- Carries torque from a stand mixer to a pasta cutter's roller, and no weight.
- Datum: tip of the attachment's spigot, Z toward the mixer.
- Mixer socket takes a square 11 mm across flats and 14 mm across corners, reaching Z 15.
- Bush in the spigot: 11 mm bore, from Z 0 to -8.2.
- Roller end: 7.94 mm across, ending at Z -29.6. A 2 mm brass cross pin, 12 mm long, stands through it at Z -32.7, and a gear's face lies at -34.6.
- The roller and bush axes may be slightly offset.
- The roller's end goes in blind, as the end cap is fitted.
- 3 N m rated; the pin shears at 7 to 8 N m, and the shaft must survive that. Up to 150 rpm.
- It must not fall out of the spigot.
- 30,000 a year.

Only one bush supports the shaft, so its other end rests on the roller. A cup, 8.1 mm in the bore and 5 mm deep, plugs over the roller's end, and two slots 2.2 mm wide take the pin. The shaft is 10.85 mm in an 11 mm bush, and that 0.15 mm lets it tilt to follow an offset. A 0.4 mm lead-in helps the cup find the roller.

At 3 N m the pin presses each slot wall with 3000 / (2 x 4.74) = 317 N. A round pin meets a flat wall only along a line, here 1.4 mm long, so the brass flattens slightly until the pressure is near its own hardness, about 1500 MPa. The slot walls must be harder than that, so the shaft is 420 stainless, hardened after machining. A groove for a 7 mm E-clip behind the bush keeps the shaft in. It is the smallest diameter: at 8 N m it sees 16 x 8000 / (π x 7³) = 119 MPa.

The square is wider than the shaft, so the blank is cold headed, which wastes less steel than turning it from 14 mm bar. The nose is rounded to enter the socket.

The part in OpenSCAD (millimetres):

```openscad
// Drive shaft. Z points toward the mixer; Z = 0 lies 29.3 mm inside the spigot's tip, the brief's datum.

$fn = 96;
eps = 0.01;

SPAN = 141;
CHAMFER = 0.3;
DRIVE_CAP_TOP = 14.2;
ROLLER_BUSH = [8, 11, 3.6, 13.5, 0.8, 0.05];
SHAFT_BUSH = [11, 15, 7, 16.5, 1.2, 0.05];
SLIP_PLAY = 0.1;
LOOSE_PLAY = 0.3;
JOURNAL_END = SPAN / 2 + ROLLER_BUSH[2];
SHAFT_CLIP = [7, 14, 0.9];
GEAR_W = 5;
GEAR_AT = JOURNAL_END + LOOSE_PLAY;
GEAR_END = GEAR_AT + GEAR_W;
FLANGE_T = 3.3;
SPIGOT_L = 26;
HUB_L = FLANGE_T + SPIGOT_L;
SQUARE_AF = 11;
SQUARE_D = 14;
SQUARE_L = 14;
NECK_L = 1;
SQUARE_NOSE = 3.5;
HEAD_AT = HUB_L + NECK_L;
HEAD_END = HEAD_AT + SQUARE_L;
SHAFT_PLAY = 0.15;  // the shaft lies in one bush and on the drive roller's end, and tilts to follow both
SHAFT_D = SHAFT_BUSH[0] - SHAFT_PLAY;
SHAFT_CLIP_AT = HUB_L - SHAFT_BUSH[4] - SHAFT_BUSH[2] - LOOSE_PLAY - SHAFT_CLIP[2];
CUP_D = 8.1;
CUP_DEPTH = 5;
CUP_GAP = 0.4;
SLOT_W = 2.2;
SLOT_DEPTH = 4;
LEAD_IN = 0.4;
CUP_END = SPAN / 2 + DRIVE_CAP_TOP - GEAR_END - CUP_GAP;

// The groove of a clip that bears on its lower wall.
module clip_groove(wall, groove_d, outside, thickness) {
    translate([0, 0, wall])
        linear_extrude(thickness + SLIP_PLAY)
            difference() {
                circle(d = outside);
                circle(d = groove_d);
            }
}

module shaft() {
    rotate_extrude()
        polygon(concat(
            [
                [0, -CUP_END],
                [SHAFT_D / 2 - CHAMFER, -CUP_END],
                [SHAFT_D / 2, -CUP_END + CHAMFER],
                [SHAFT_D / 2, HEAD_AT],
                [SQUARE_D / 2, HEAD_AT + NECK_L]
            ],
            [
                for (i = [0 : 24])
                    let (a = i * 90 / 24)
                    [
                        SQUARE_D / 2 - SQUARE_NOSE + SQUARE_NOSE * cos(a),
                        HEAD_END - SQUARE_NOSE + SQUARE_NOSE * sin(a)
                    ]
            ],
            [[0, HEAD_END]]
        ));
}

// square drive
module square_drive() {
    translate([0, 0, HEAD_AT])
        linear_extrude(SQUARE_L + eps)
            difference() {
                square(2 * SQUARE_D, center = true);
                square(SQUARE_AF, center = true);
            }
}

// slotted cup
module slotted_cup() {
    translate([0, 0, -CUP_END]) {
        translate([0, 0, -eps]) {
            cylinder(d = CUP_D, h = CUP_DEPTH + eps);
            cylinder(r1 = CUP_D / 2 + LEAD_IN + eps, r2 = CUP_D / 2, h = LEAD_IN + eps);
        }
        cube([SQUARE_D, SLOT_W, 2 * SLOT_DEPTH], center = true);
    }
}

difference() {
    shaft();
    square_drive();
    clip_groove(SHAFT_CLIP_AT, SHAFT_CLIP[0], SHAFT_CLIP[1], SHAFT_CLIP[2]);
    slotted_cup();
}
```
